- Datum: centre of the basket frame's bottom edge; x rearward, z up, mm.
- Frame: 119 × 211 outside at the bottom. Ears for 3 × 12 pins at x 58.3, z −3.4, inner faces at |y| 101. Front wall has a window for a catch: y ±9, z 16 to 21. Inside, a 2 mm ledge at z 0 covers the floor's rear edge from x 54, and its rear corners from x 41 and |y| 97.5 outward, so the floor may be notched there for the ears.
- Robot's intake collar enters from below, centred on x −15: 33.5 × 163.5 at z −3.5, narrowing 1° a side, top at z 12.
- Rubber inlet flap lies on top of the inlet, held by three 5 mm plugs at x −3, y 0 and ±60, through a 2.5 mm wall.
- Two springs, 13 mm inside, push up with 30 N each at (4, ±96).
- Job: let 15 m³/h of dirty water in, keep the dirt when the pump stops, and swing open by hand to drop it. Up to 5.5 kg rests on it while the basket drains.
- 30,000 a year.

Water has to come up through the floor, but dirt mustn't go back. So the inlet rises 46 mm into the basket as a snout. Dirt settles round it, below the mouth, and the flap shuts the top. The mouth is 22 × 160 mm, which gives 1.2 m/s at full flow.

Inside, the snout tapers by 1° like the collar, so the two slide together with about 0.25 mm of play. There is no seal, so a little fine grit can slip past.

Everything is one PP moulding, because PP bends often without breaking and the clasp is a 1.7 mm strip of it. The strip stands outside the front wall, and its barb reaches 1.2 mm into the window. Of 55 N, about 27 N hangs on it. A lip at its top gives the finger a hold.

At the rear, two knuckles grip the pressed-in pins, which turn in the frame's ears. Below the 2.5 mm plate, two hollow pegs centre the springs. They taper from 12.2 mm at the plate to 11 mm at the tip.

The part in build123d (millimetres):

```python
"""Basket floor, drawn where it sits in the robot: the brief's datum lies at (66, 0, 42)."""

from math import acos, cos, radians, tan
from build123d import *

DRAFT = 0.6
WALL = 2.5
PLATE_Z = 243.5
INTAKE = (38, 62, 78)
SPRINGS = [(70, -96), (70, 96)]
PLUG_D = 5


def box(x0, x1, y0, y1, r=0):
    """The corners of a rectangle."""
    return [(x0, y0, r), (x1, y0, r), (x1, y1, r), (x0, y1, r)]


def grown(corners, by):
    """Corners (x, y, radius) moved outward: each with its point, the ways in and out, and its new radius."""
    points = [Vector(c[0], c[1]) for c in corners]
    hand = 1 if sum(a.cross(b).Z for a, b in zip(points, points[1:] + points[:1])) > 0 else -1
    out = []
    for k, (p, c) in enumerate(zip(points, corners)):
        a, b = (p - points[k - 1]).normalized(), (points[(k + 1) % len(points)] - p).normalized()
        normal = Vector(a.Y + b.Y, -a.X - b.X) * (hand / (1 + a.dot(b)))
        r = c[2] if len(c) > 2 else 0
        out.append((p + normal * by, a, b, r and max(r + by * (1 if hand * a.cross(b).Z > 0 else -1), 0.2)))
    return out


def outline(corners, z=0, grow=0):
    """A closed line of straights and corner arcs."""
    ends, edges = [], []
    for p, a, b, r in grown(corners, grow):
        half, p = acos(max(-1, min(1, a.dot(b)))) / 2, p + Vector(0, 0, z)
        ends.append((p - a * (r * tan(half)), p + (b - a).normalized() * (r / cos(half) - r), p + b * (r * tan(half)), r) if r else (p, p, p, 0))
    for (start, middle, end, r), following in zip(ends, ends[1:] + ends[:1]):
        edges += ([Edge.make_three_point_arc(start, middle, end)] if r else []) + [Edge.make_line(end, following[0])]
    return Wire(edges)


def between(wires, at=Plane.XY):
    """A solid ruled through outlines."""
    return Solid.make_loft([at.location * w for w in wires], ruled=True)


def prism(corners, z0, z1, draft=DRAFT, at=Plane.XY, grow=0):
    """An extrusion from z0 that narrows toward z1."""
    if not draft:
        return Solid.extrude(Face(at.location * outline(corners, z0, grow)), at.z_dir * (z1 - z0))
    return between([outline(corners, z0, grow), outline(corners, z1, grow - abs(z1 - z0) * tan(radians(draft)))], at)


def across(corners, half, draft=0, grow=0):
    """A side view (x, z) extruded to both sides, with its draft from the middle."""
    if not draft:
        return prism(corners, -half, half, 0, Plane.XZ, grow)
    less = half * tan(radians(draft))
    return between([outline(corners, -half, grow - less), outline(corners, 0, grow), outline(corners, half, grow - less)], Plane.XZ)


def turned(profile, xy=(0, 0), at=Plane.XY):
    """A profile (radius, height) revolved about the z of a plane."""
    return at.location * Pos(*xy) * Solid.revolve(Face(Plane.XZ.location * outline(profile)), 360, Axis.Z)


def peg(d, z0, z1, draft=DRAFT, xy=(0, 0), at=Plane.XY):
    """A round pin or hole, d across at z0, that narrows toward z1."""
    return turned([(0, z0), (d / 2, z0), (d / 2 - abs(z1 - z0) * tan(radians(draft)), z1), (0, z1)], xy, at)


def hole(d, z0, z1, xy=(0, 0), at=Plane.XY, lead=0.4, draft=0.55):
    """A hole with a lead-in at z0, from where it narrows."""
    way = 1 if z1 > z0 else -1
    return turned([(0, z0), (d / 2 + lead, z0), (d / 2, z0 + way * lead), (d / 2 - abs(z1 - z0) * tan(radians(draft)), z1), (0, z1)], xy, at)


def both(*solids):
    """Each solid and its mirror image on the other side of the robot."""
    return [*solids, *(s.mirror(Plane.XZ) for s in solids)]


def cut(*solids):
    add(list(solids), mode=Mode.SUBTRACT)


LEFT = Plane.XZ  # side view; its z runs toward -y
BASKET_X = (3, 129)
BASKET_HALF = 109
BASKET_Z = (42, PLATE_Z - WALL)
BASKET_LEAN = 1
BASKET_IN = (BASKET_Z[1] - BASKET_Z[0]) * tan(radians(BASKET_LEAN))
FLOOR_HINGE, KNUCKLE_R, FLOOR_PIN = (BASKET_X[1] - BASKET_IN - 1.2, BASKET_Z[0] - 3.4), 3.2, (3, 12)
CLASP_Z = 58
CLASP_HALF = 8
SNOUT, SNOUT_Z, SNOUT_PLUGS = box(INTAKE[0] - 4, INTAKE[1] + 6, -INTAKE[2] - 4, INTAKE[2] + 4, 5), 88, [(INTAKE[1] + 1, y) for y in (-60, 0, 60)]
CLASP_X = BASKET_X[0] + BASKET_IN - 2.4


def clasp_window():
    return prism(box(CLASP_X + 1.65, CLASP_X + 4, 1 - CLASP_HALF, CLASP_HALF - 1), BASKET_Z[0] - 4, CLASP_Z, 0.55)


SPRING_D = 16
SPRING_WIRE = 1.5

top, side, (x, z) = BASKET_Z[0], BASKET_HALF - BASKET_IN, FLOOR_HINGE
knuckle = side - 4.8
plate = [(BASKET_X[0] + BASKET_IN, -side, 3), (x - 14, -side), (x - 14, 0.5 - knuckle), (x - 1, 0.5 - knuckle), (x - 1, knuckle - 0.5), (x - 14, knuckle - 0.5), (x - 14, side), (BASKET_X[0] + BASKET_IN, side, 3)]
with BuildPart() as floor:
    add([prism(plate, top - WALL, top, 1), prism(SNOUT, top - 1, SNOUT_Z, 1, grow=2.4), prism(box(CLASP_X, CLASP_X + 5, -CLASP_HALF - 3, CLASP_HALF + 3), top - WALL, top, 1)])
    add(both(peg(2 * KNUCKLE_R, knuckle - 14, knuckle, 0, FLOOR_HINGE, LEFT), prism([(x - 1, z), (x + 1, z - 6), (x + KNUCKLE_R - 0.05, z - 6), (x + KNUCKLE_R + 0.05, z)], knuckle - 13, knuckle - 8, 0, LEFT),
             prism(box(x - KNUCKLE_R - 0.05, x - 1.5, 0.6 - knuckle, 14 - knuckle), z - 0.3, z + 1.5, 0)))
    cut(prism(SNOUT, top - WALL - 1, SNOUT_Z - WALL, 1), prism(box(INTAKE[0] - 2, INTAKE[1] - 4, -INTAKE[2] - 2, INTAKE[2] + 2, 3), SNOUT_Z - 4, SNOUT_Z + 1, 0))
    cut(*[peg(PLUG_D, SNOUT_Z - 4, SNOUT_Z + 1, 0, xy) for xy in SNOUT_PLUGS], *both(hole(FLOOR_PIN[0] - 0.08, knuckle, knuckle - 9, FLOOR_HINGE, LEFT, 0.3, 0)))
    add([peg(SPRING_D - 2 * SPRING_WIRE - 0.4, top - 1, top - WALL - 4, 8, xy) for xy in SPRINGS])
    cut(*[peg(7, top - WALL - 5, top - WALL, 2, xy) for xy in SPRINGS])
    add(prism(box(CLASP_X, CLASP_X + 2.06, -CLASP_HALF, CLASP_HALF), top - 1, CLASP_Z + 8, 0.55))
    add(across([(CLASP_X + 1, CLASP_Z), (CLASP_X + 3.3, CLASP_Z), (CLASP_X + 3.25, CLASP_Z + 0.6), (CLASP_X + 1, CLASP_Z + 4.5)], CLASP_HALF - 2))
    cut(clasp_window())
    add(across([(CLASP_X + 1.2, CLASP_Z + 5), (CLASP_X - 3.4, CLASP_Z + 6.4), (CLASP_X - 3.4, CLASP_Z + 8), (CLASP_X + 1.2, CLASP_Z + 8)], CLASP_HALF - 1))  # a lip for the finger

result = floor.part
```
